A robot joint's wires run through a steel tube that turns with the output flange. The part wanted here holds that tube in the flange. Heights count from the seat in the flange, into the joint.
- Flange: bore Ø22, 11 long; round its mouth a recess Ø36.4 that reaches 5.5 outward; four M2.5 threads on Ø28. Nothing may stand out of the recess, screw heads (2.5 high) included.
- Tube: ground to Ø16.98, bore 14, starting at height 1.5. It carries a bearing and an encoder ring at its far end, so it must stand true and never slip.
- A nylon wire bush, Ø13.8 × 3.8, enters from outside.
- Grease inside the joint must not creep out between this part and the flange. O-rings 19.5 × 1.5 are in stock.
- The load is only the drag of small seals and bearings.
- Quantity: 6,000 a year.

Turning suits a small round part whose tube seat and spigot must share an axis. The load is slight, so plain 6061-T6 will do.

The tube is pressed into a Ø16.94 seat, 7 deep, with 0.04 mm of interference, and needs no other fixing. It stops on a land whose Ø14 bore equals its own. That land is 4 long and takes the wire bush.

The spigot is Ø21.96 and 8.5 long, close in the flange's bore. Its groove is 2 wide with a floor of Ø19.75. That leaves 1.125 mm for the 1.5 cord, a squeeze of 25 %, and 1.4 mm of wall over the pressed tube.

The rim is Ø36 × 2.5 with four Ø2.9 holes. Screw heads of 2.5 then end 0.5 mm inside the recess.

The model, in build123d:

```python
"""Large hub. z points into the joint, and the seat in the flange, the brief's height 0, lies at z = -71.5."""

import math
from collections import namedtuple
from types import SimpleNamespace
from build123d import *

SHOULDER_OFFSET = 140.5  # base axis to upper arm
WRIST_OFFSET = 102.5  # forearm to J5, and J4 to J6
LEAD_IN = 0.4
PILOT = 0.02  # play a side of a spigot in its bore
PRESS = 0.02  # interference a side of a tube in its hub
PITCH = {2: 0.4, 2.5: 0.45, 3: 0.5, 4: 0.7, 5: 0.8, 6: 1, 8: 1, 20: 1.5}  # M8 and M20 are the sockets' fine threads
CLEAR = {2: 2.4, 2.5: 2.9, 3: 3.4, 4: 4.5, 5: 5.5, 6: 6.6, 8: 9}
DRILL_POINT = 140
MODULE = dict(
    name=("Large", "Small"),
    r=(58, 38),  # barrel
    port_r=(57, 37),
    blend=(4, 4),  # between barrel and port
    front=(-62, -45),  # front face of the housing
    out=(71, 53),  # centre to the rim of the neighbour's port
    span=(SHOULDER_OFFSET, WRIST_OFFSET),
    rim=(48, 30),  # height of the slanted rim on the axis
    slant=(14, 15),
    crease=((-65, -58, -44, -39, -45, -54, -58), (-42, -38, -30, -29, -34, -40, -42)),  # wavy step, each 30 degrees from the port
    top=(79, 59),  # of the cap
    cap_wall=(2.5, 2),
    cap_edge=(6, 1.5),
    cap_fillet=(1.25, 1),  # of its inside corners, half the wall
    facet=((37, 10), (24, 20)),  # the cap's top falls away on both sides: from where, and how steeply
    bead=(2, 2.5),  # round the cap's rim
    bay=(10, 8.5),  # recess for a cap screw
    cap_seat=(77, 56.3),  # under the cap screws' heads
    post_r=(43, 29),
    post_angles=((45, 135, 225, 315), (60, 180, 300)),
    cap_post=(15, 8),
    screw=(4, 3),  # of coupling, gear and flanges
    flange_r=(54, 35),
    recess=(6, 5),  # of the port, for the flange
    gap=(4.6, 3.6),  # spanner gap
    gap_r=(42, 25),
    coupling_r=(48.5, 30.5),
    coupling_angles=([a for a in range(15, 360, 30) if a % 45], [a for a in range(0, 360, 30) if a % 180]),
    coupling_screw=(16, 12),
    coupling_washer=((8, 0.8), (6, 0.6)),  # captive, ISO 10673 type S; it passes the keyhole with the head
    coupling_thread=(12, 8),
    keyhole=(9, 7),
    locator=(3, 2.5),  # radial locating screw
    locator_angle=(7, 0),
    band=(6, 5),
    port_rings=((17, 20, 41, 44, 53), (11, 13, 25.5, 27.5, 34)),  # edges of the port's pockets
    port_rib=(3, 2),
    port_floor=(29, 22),
    open_pockets=(2, 4),  # inner pockets that are merged for the wires
    way=(18, 14),  # width of the wire way
    ratio=(121, 101),  # gears of 120 and 100 to 1 with the flexspline held
    gear_r=(55, 35),
    gear_length=(34, 23.5),
    gear_ring=(25, 16.5),  # width of its crossed roller bearing
    gear_screw_r=(51, 32),
    gear_screws=(12, 8),
    gear_screw=(35, 25),
    output_r=(42.5, 25),
    output_bore=(32, 18.5),
    output_screw_r=(38.5, 22),
    output_screw=(16, 14),
    cam_thread=(3, 2),
    cam_screw=(25, 16),
    disc=(4, 3),  # thickness of the front flange
    front_bearing=((30, 42, 7), (20, 32, 7)),
    rear_bearing=((25, 37, 7), (17, 26, 5)),
    rear_boss=(3, 0),  # sets that bearing toward the rotor, which gives the clutch spring its length
    tail_bearing=((17, 23, 4), (10, 15, 4)),  # on the wire tube
    seal_r=(18.5, 14),
    inner_seal_r=(16, 11),
    hub_o_ring=((19.5, 1.5), (12, 1)),  # bore and cord; round the hub's spigot
    output_o_ring=((66.5, 1.5), (38.5, 0.6)),  # in the gear maker's groove, under the output flange
    gear_o_ring=((92, 1.5), (56, 1)),  # in the front flange, under the gear ring
    stator_r=(42.5, 25),
    stator_bore=(31.5, 17.5),
    stack=((-9.5, 13.5), (-6, 2)),
    winding=(5.5, 4),
    stator_rim=(2.2, 1.6),
    rotor_bore=(25.5, 13),
    sleeve=(4, 3.5),  # wall round the stator
    wall=(3.5, 3),
    deck=(21.5, 8.5),  # seat of the rear flange
    deck_bore=(41, 24),
    deck_screw_r=(48, 28.5),
    deck_angles=((75, 165, 195, 285), (22.5, 112.5, 247.5, 337.5)),
    shaft_bore=(9, 5.5),
    tail_r=(11, 7),  # of the motor shaft
    shaft_flat=(0.8, 0.6),  # drives the clutch plates
    clutch_spring=((25.4, 28.6), (17.4, 19.8)),  # bore and outside of the wave spring
    clutch_strip=(0.6, 0.3),  # its thickness
    clutch_free=(11, 10),
    lining_bore=(17.5, 10.5),  # of the friction washers
    circlip=((21, 1.2, 4.2), (13.4, 1, 3.5)),  # DIN 471: groove, thickness and lug
    tube_bore=(7, 4.1),
    hub_r=(18, 13.5),
    hub_boss=(11, 7),
    hub_screw_r=(14, 10),
    pin_angle=(270, 240),
    reader_angle=(90, 120),
    encoder_r=(20.5, 13),
    board_r=(49, 33),
    wire=(2.6, 2.2),  # power wire
    phase_wire=(2.2, 1.3),
    riser=(46, 31),  # where the wires rise past the board
    notch=(40, 27),  # its width in carrier and board
    terminal=((9, 10, 11.4), (7.6, 7, 9.2)),  # depth, width and height of the screw terminal
    terminal_x=(22, 13),  # of the onward terminal
    terminal_pitch=(5, 3.5),
    feed_at=((31, -14.5), (18.5, -9)),  # the terminal that the port's wires enter
    bus_at=((33, 13), (20, 8.5)),
    motor_x=(13, 9),  # of the motor socket's pins
    motor_pins=((3.5, 1.9), (2.5, 1.2)),  # pitch and hole
    motor_pegs=((10, 13, 1), (7.2, 5, 1.7)),  # how far before the pins, how far apart, and their holes
    motor_plug=((24, 16.4, 5.4), (17, 8.5, 4)),
)
LARGE, SMALL = (SimpleNamespace(**{key: pair[k] for key, pair in MODULE.items()}) for k in (0, 1))
PROUD = 0.6
REAR_FLANGE, REAR_SPIGOT = 6.5, 1.5
SEAL_WIDTH = 4
O_SQUEEZE, O_GROOVE, HUB_LAND = 0.25, {0.6: 0.8, 1: 1.5, 1.5: 2}, 1.5  # of the O-rings: squeeze, the groove's width by cord, and the land before the hub's
LOWER_POST = 15
MIDDLE_POST = 12
CARRIER, BOARD = 3, 1.6
HUB, HUB_SINK, HUB_LENGTH, BUSH_LENGTH = 2.5, 3, 11, 4
BEARING_FLANGE = (0.75, 0.8)  # of the tail bearing
STAR = 2
LINING = 0.5
CLUTCH_PLATE = 0.8
PIN_STROKE = 2.5
PIN_SLEEVE, SLEEVE_SINK = (8, 8), 7  # drill bush DIN 179
SOLENOID = (10, 12, 11)
ENCODER = 5
READER = (8, 18, 5)
READER_GAP = 0.4
for m in (LARGE, SMALL):
    m.port = m.span - m.out  # centre to the rim of its own port
    m.face = -m.out - m.recess  # of the output flange
    m.plate = PROUD - m.out  # back of its keyhole plate
    m.back = m.front - 0.5  # of the output flange, on the gear
    m.gear_end = m.back + m.gear_length
    m.shoulder = m.gear_end + m.disc
    m.shaft_end = m.gear_end - 3
    m.cam_screw_r = (m.front_bearing[0] / 2 + m.shaft_bore) / 2
    m.cam_seat = m.shaft_end + 2.5 * m.cam_thread - m.cam_screw
    m.front_seat = m.gear_end + SEAL_WIDTH + 1
    m.rear_face = m.deck - REAR_SPIGOT
    m.rear_seat = m.rear_face - m.rear_boss
    m.floor = m.deck + REAR_FLANGE
    m.pin_r = m.encoder_r + SOLENOID[0] / 2 + 1
    m.pin_seat = m.floor - SLEEVE_SINK + PIN_SLEEVE[1]
    m.star = m.pin_seat + PIN_STROKE
    m.clutch = (m.star - LINING - CLUTCH_PLATE, m.star + STAR + LINING + CLUTCH_PLATE)
    m.clutch_fitted = m.clutch[0] - m.rear_seat - m.rear_bearing[2]
    m.fast_ring = m.clutch[1] + m.circlip[1]
    m.groove = (m.clutch[1] - 0.1, m.fast_ring)
    m.carrier = m.floor + LOWER_POST
    m.board = m.carrier + CARRIER + MIDDLE_POST
    m.post_top = m.board + BOARD + m.cap_post
    m.tube_r = m.tail_bearing[0] / 2
    m.tube = (m.face + HUB_SINK + BUSH_LENGTH, m.carrier + CARRIER + BEARING_FLANGE[1] + ENCODER)
    m.lead_r = (m.stator_r + m.stator_bore) / 2
    m.socket_r = m.board_r - 7
    m.grommet_r = m.socket_r + 1.5
    m.reader_r = m.encoder_r + READER_GAP + READER[0] / 2
    m.gear_angles = [(k + 0.5) * 360 / m.gear_screws for k in range(m.gear_screws)]
    m.port_plane = Plane((m.port, 0, 0), x_dir=(0, 0, 1), z_dir=(1, 0, 0))
    m.rim_plane = Plane(Pos(0, 0, m.rim) * Rot(0, -m.slant, 0))
Holes = namedtuple("Holes", "plane spots d depth kind through sink", defaults=("plain", False, None))


def polar(r, angle):
    return r * math.cos(math.radians(angle)), r * math.sin(math.radians(angle))


def around(r, angles):
    return [polar(r, a) for a in angles]


def from_below(z, spots, *rest, **more):
    return Holes(Plane((0, 0, z), x_dir=(1, 0, 0), z_dir=(0, 0, -1)), [(x, -y) for x, y in spots], *rest, **more)


def drilled(holes):
    """Diameter and full depth of the drill."""
    if holes.kind == "tap":
        return holes.d - PITCH[holes.d], holes.depth + (0 if holes.through else 2 * PITCH[holes.d])
    if holes.kind == "ream":
        return round(holes.d) - 0.25, holes.depth + (0 if holes.through else 1)
    if holes.kind == "bore":
        return holes.d - 0.5, holes.depth
    return holes.d, holes.depth


def outline(points):
    """A closed run of (x, y, signed radius of the arc that ends there). A corner's third size is its chamfer, or its radius if negative."""
    run = []
    for before, here, after in zip(points[-1:] + points[:-1], points, points[1:] + points[:1]):
        if len(here) == 2:
            run.append((*here, 0))
            continue
        at, size = Vector(here[:2]), here[2]
        back, on = (Vector(before[:2]) - at).normalized(), (Vector(after[:2]) - at).normalized()
        reach = size if size > 0 else -size / math.tan(math.radians(back.get_angle(on)) / 2)
        a, b = at + back * reach, at + on * reach
        run += [(a.X, a.Y, 0), (b.X, b.Y, 0 if size > 0 else math.copysign(size, on.cross(back).Z))]
    return run


def face_of(points, plane=Plane.XY):
    run = outline(points)
    with BuildSketch(plane) as sketch:
        with BuildLine():
            for a, b in zip(run[-1:] + run, run):
                RadiusArc(a[:2], b[:2], -b[2]) if b[2] else Line(a[:2], b[:2])
        make_face()
    return sketch.sketch


def turn(profile, mode=Mode.ADD, on=Plane.XY):
    """Revolves a half section of (r, z) about the normal of a plane."""
    return revolve(on.location * face_of(profile, Plane.XZ), Axis(on.origin, on.z_dir), mode=mode)


def drill(*sets):
    for holes in sets:
        d, depth = drilled(holes)
        point = 0 if holes.through or holes.kind == "bore" else d / 2 / math.tan(math.radians(DRILL_POINT / 2))
        wall = [(holes.d / 2, 0)]
        if holes.sink:
            wide, deep = holes.sink
            wall = [(wide / 2, 0), (wide / 2, -deep), (holes.d / 2, -deep)] if deep else [(wide / 2, 0), (holes.d / 2, (holes.d - wide) / 2)]
        core = [(d / 2, -holes.depth), (d / 2, -depth)] if depth > holes.depth else []
        tool = turn([(0, 0), *wall, (holes.d / 2, -holes.depth), *core, (0, -depth - point)], Mode.PRIVATE)
        add([holes.plane.location * Pos(*spot) * tool for spot in holes.spots], mode=Mode.SUBTRACT)


def ring_section(inner, outer, low, high):
    return [(inner, low), (outer, low), (outer, high), (inner, high)]


def hub_spots(m):
    return around(m.hub_screw_r, range(45, 360, 90))


def hub_profile(m):
    z, boss, seat = m.face + HUB_SINK, m.hub_boss - PILOT, m.tube_r - PILOT / 2 - PRESS
    return [(m.tube_bore, z, LEAD_IN), (m.hub_r, z, LEAD_IN), (m.hub_r, z + HUB), (boss, z + HUB), (boss, z + HUB_LENGTH, LEAD_IN), (seat, z + HUB_LENGTH, LEAD_IN),
            (seat, m.tube[0]), (m.tube_bore, m.tube[0])]


def hub_holes(m):
    return [from_below(m.face + HUB_SINK, hub_spots(m), CLEAR[2.5], HUB, through=True)]


def hub_groove(m):
    """Root radius and both flanks of the O-ring's groove."""
    cord, low = m.hub_o_ring[1], m.face + HUB_SINK + HUB + HUB_LAND
    return m.hub_boss - cord * (1 - O_SQUEEZE), low, low + O_GROOVE[cord]


m = LARGE

root, *flanks = hub_groove(m)
with BuildPart() as piece:
    turn(hub_profile(m))
    turn(ring_section(root, m.hub_boss, *flanks), Mode.SUBTRACT)
    drill(*hub_holes(m))

result = piece.part
```
